Driven wheel centre for a solar toy car of 4.5 g; 600,000 a year, two per car. All depths are measured inward from the wheel's outer face.

- Axle: 1.2 mm steel wire with a knurled end, which reaches to a depth of 1.0 mm. The wheel must turn with it, and the wire's end must not be touchable.
- The wheel's inner end lies at 3.9 mm, where the right one butts on a gear.
- Beyond a depth of 2.8 mm a pinion passes by, so stay within 4.5 mm diameter there.
- Tyre: elastic, 2.3 mm wide, flush with the outer face, with a bore of 7.6 mm. At mid-width it has a groove 0.2 mm deep, 0.9 mm wide at its mouth and 0.5 mm at its bottom.
- Load: 5.3 N upward at the tyre; torque 0.044 mN m.
- The outer face is on show.

To hold on the wire without glue, the hub has to stretch a little and keep gripping, so I mould it in PA6 with a bore of 1.17 mm. That is 0.03 mm tight, and the knurl bites in. The bore is blind and 2.9 mm deep: the wire bottoms in it, which places the wheel, and 1 mm of plastic covers its end. The wire also reaches the middle of the tyre's width, so the 5.3 N hardly bends the hub.

The hub is 2.9 mm across, well inside the room beside the pinion. A solid disc of 7.8 mm would be thick and sink, so a ring is cored out of the back, 1.1 mm deep and out to 6 mm diameter. Hub wall, outer ring and the web behind the pockets all come to about 0.9 mm.

The tyre seat is 7.8 mm, to stretch the tyre by 0.2 mm, and a ridge fills its groove. Six shallow pockets in the face leave six spokes.

The model, in build123d:

```python
"""Rear rim."""

import math
from build123d import *

TRACK = 22  # over the wheels' outer faces
WHEEL_W = 2.3
REAR_RIM_D = 7.8
AXLE_D = 1.2
REAR_AXLE_L = 20
END_FLOAT = 0.3  # at each end of an axle
CORNER_R = 0.2
BORE_LEAD = 0.15
PRESS = 0.03  # interference of every hub on its knurled axle
SPOKES = 6
REAR_SPOKE_W, REAR_POCKET_D, REAR_POCKET_DEPTH, REAR_POCKET_R = 0.6, 5.7, 0.3, 0.3
HUB_D, HUB_FILLET = 2.9, 0.3
HUB_BORE = AXLE_D - PRESS  # press fit of rims and gear; the axle's knurl bites into it
RIM_RECESS_D, RIM_RECESS_DEPTH = 6, 1.1  # cores out the back of a rear rim
BEAD_W, BEAD_H = 0.9, 0.2  # keeps the tyre on its rim
PAN_W = 13.6
REAR_HUB_L = (TRACK - PAN_W) / 2 - END_FLOAT
ON_BASE = (Align.CENTER, Align.CENTER, Align.MIN)


def corners(sketch, diameter):
    """The corners of a half section that lie on a diameter, from the bottom up."""
    return sketch.vertices().filter_by(lambda corner: math.isclose(2 * corner.X, diameter, abs_tol=1e-4)).sort_by(Axis.Y)


def bead_section(seat_d):
    """The ridge round the middle of a rim's seat, as points of a half section, from the outer face inward."""
    r, z = seat_d / 2, -WHEEL_W / 2
    return [(r, z + BEAD_W / 2), (r + BEAD_H, z + BEAD_W / 2 - BEAD_H), (r + BEAD_H, z - BEAD_W / 2 + BEAD_H), (r, z - BEAD_W / 2)]


rim_d = REAR_RIM_D
hub_l = REAR_HUB_L
axle_l = REAR_AXLE_L
spoke_w = REAR_SPOKE_W
pocket_d = REAR_POCKET_D
pocket_depth = REAR_POCKET_DEPTH
pocket_r = REAR_POCKET_R
cored = True

with BuildPart() as wheel:
    with BuildSketch(Plane.XZ) as section:
        Polygon((0, 0), (0, -hub_l), (HUB_D / 2, -hub_l), (HUB_D / 2, -WHEEL_W), (rim_d / 2, -WHEEL_W), *reversed(bead_section(rim_d)), (rim_d / 2, 0), align=None)
        seat = corners(section, rim_d)
        fillet([seat[0], seat[-1]], CORNER_R)
        if cored:
            with Locations((HUB_D / 2, -WHEEL_W)):
                Rectangle((RIM_RECESS_D - HUB_D) / 2, RIM_RECESS_DEPTH, align=Align.MIN, mode=Mode.SUBTRACT)
            fillet(corners(section, RIM_RECESS_D)[-1], HUB_FILLET)
        fillet(corners(section, HUB_D)[-1], HUB_FILLET)
    revolve(axis=Axis.Z)
    with BuildSketch() as pockets:
        Circle(pocket_d / 2)
        with PolarLocations(0, SPOKES // 2, angular_range=180):
            Rectangle(rim_d, spoke_w, mode=Mode.SUBTRACT)
        fillet(pockets.vertices(), pocket_r)
    extrude(amount=-pocket_depth, mode=Mode.SUBTRACT)
    with Locations((0, 0, -hub_l)):
        Cylinder(HUB_BORE / 2, hub_l - (TRACK - axle_l) / 2, align=ON_BASE, mode=Mode.SUBTRACT)
    chamfer(wheel.edges().group_by(Axis.Z)[0], BORE_LEAD)

result = wheel.part
```
